We need the lower plate of a racing quadcopter's hub. Datum: the hub's centre, x to the tail, y to the right.

Four arms, 14 mm wide, lie on its top face along the diagonals. Each is held by two M3 screws, put in from below at (±3.6, ±3.6) and (±20.5, ±20.5). A battery tray's flat roof lies against the underside, and its own M3 screws pass up through this plate at (±40, ±16) into posts above. A 16 mm wide battery strap runs past each long side at x = 0, 22 mm from the centre line.

In the worst crash one outer arm screw pulls with 1.8 kN. The aircraft is flown outdoors in dry weather, and every gram counts. 200 a year.

The plate clamps the arms and has to stay flat underneath. I rout it from 3 mm aluminium 6061-T6 and anodise it black; at 200 a year a stamping tool would not pay.

The eight arm screws are countersunk from below so that the tray's roof lies flush. A 6.72 mm head sinks 1.76 mm and leaves 1.24 mm of straight hole, which is why I don't go thinner. The four tray screws only pass through, in plain 3.2 mm holes.

The outline follows the screws: 57 mm wide at the arms, 40.6 mm at the ends. Its waist narrows to 38.6 mm, which lets the strap by. Two windows between the arms, where nothing bears, save about 6 g.

The plate's bending round an outer screw at 1.8 kN still has to be tested. The plate is cut underside up, so countersinks and outline come from one setting.

CAD program (OpenSCAD, mm):

```openscad
// Windowed plate.

$fn = 96;

CORNERS = [[-1, 1], [1, 1], [1, -1], [-1, -1]];  // front right, rear right, rear left, front left
M3_CLEAR = 3.2;
SINK_D = 6.72;                      // ISO 10642 M3 head
PLATE_T = 3;
CENTRE_PITCH = 7.2;
BOLT_PITCH = 41;
LUG_X = 40;
LUG_Y = 16;
HUB_WAIST = [[7.5, 19.3, 2], [17, 28.5, 3], [28.5, 28.5, 4]];
WINDOWED_QUARTER = concat(HUB_WAIST, [[32, 20.3, 2], [44.5, 20.3, 4]]);
HUB_WINDOW_HALF = [[40, 11, 2.5], [31, 11, 3], [16, 0, 1.5]];
eps = 0.01;

function unit(v) = v / norm(v);

// Points of the arc of radius r that rounds corner p between its neighbours a and b.
function corner_arc(a, p, b, r) =
    let (
        u = unit(a - p),
        v = unit(b - p),
        half = acos(u * v) / 2,
        centre = p + unit(u + v) * r / sin(half),
        start = p + u * r / tan(half) - centre,
        from = atan2(start.y, start.x),
        sweep = sign(cross(p - a, b - p)) * (180 - 2 * half),
        steps = ceil($fn * abs(sweep) / 360)
    )
    [for (i = [0 : steps])
        let (t = from + sweep * i / steps)
        centre + r * [cos(t), sin(t)]];

// A polygon through [x, y, radius], its corners rounded.
module outline(corners) {
    n = len(corners);
    xy = [for (c = corners) [c.x, c.y]];
    polygon([
        for (i = [0 : n - 1])
            each corner_arc(xy[(i + n - 1) % n], xy[i], xy[(i + 1) % n], corners[i][2])
    ]);
}

// Corners of one side, and their mirror image across the x axis.
function both_sides(half) = concat(half, [
    for (i = [len(half) - 1 : -1 : 0])
        if (half[i].y != 0) [half[i].x, -half[i].y, half[i][2]]
]);

// Corners of one end, and their mirror image across the y axis.
function both_ends(half) = concat(half, [
    for (i = [len(half) - 1 : -1 : 0])
        if (half[i].x != 0) [-half[i].x, half[i].y, half[i][2]]
]);

function four_ways(quarter) = both_ends(both_sides(quarter));

function square_points(pitch) = [for (s = CORNERS) s * pitch / 2];

HUB_SCREWS = concat(square_points(CENTRE_PITCH), square_points(BOLT_PITCH));
LUG_SCREWS = [for (s = CORNERS) [s.x * LUG_X, s.y * LUG_Y]];

module screw_hole() {
    translate([0, 0, -eps])
        cylinder(d = M3_CLEAR, h = PLATE_T + 2 * eps);
}

// A screw hole with a 90 degree countersink in the lower face.
module countersunk_hole() {
    screw_hole();
    translate([0, 0, -eps])
        cylinder(r1 = SINK_D / 2 + eps, r2 = M3_CLEAR / 2,
                 h = (SINK_D - M3_CLEAR) / 2 + eps);
}

difference() {
    linear_extrude(PLATE_T)
        outline(four_ways(WINDOWED_QUARTER));

    for (angle = [0, 180])
        rotate(angle)
            translate([0, 0, -eps])
                linear_extrude(PLATE_T + 2 * eps)
                    outline(both_sides(HUB_WINDOW_HALF));

    for (p = LUG_SCREWS)
        translate(p) screw_hole();

    for (p = HUB_SCREWS)
        translate(p) countersunk_hole();
}
```
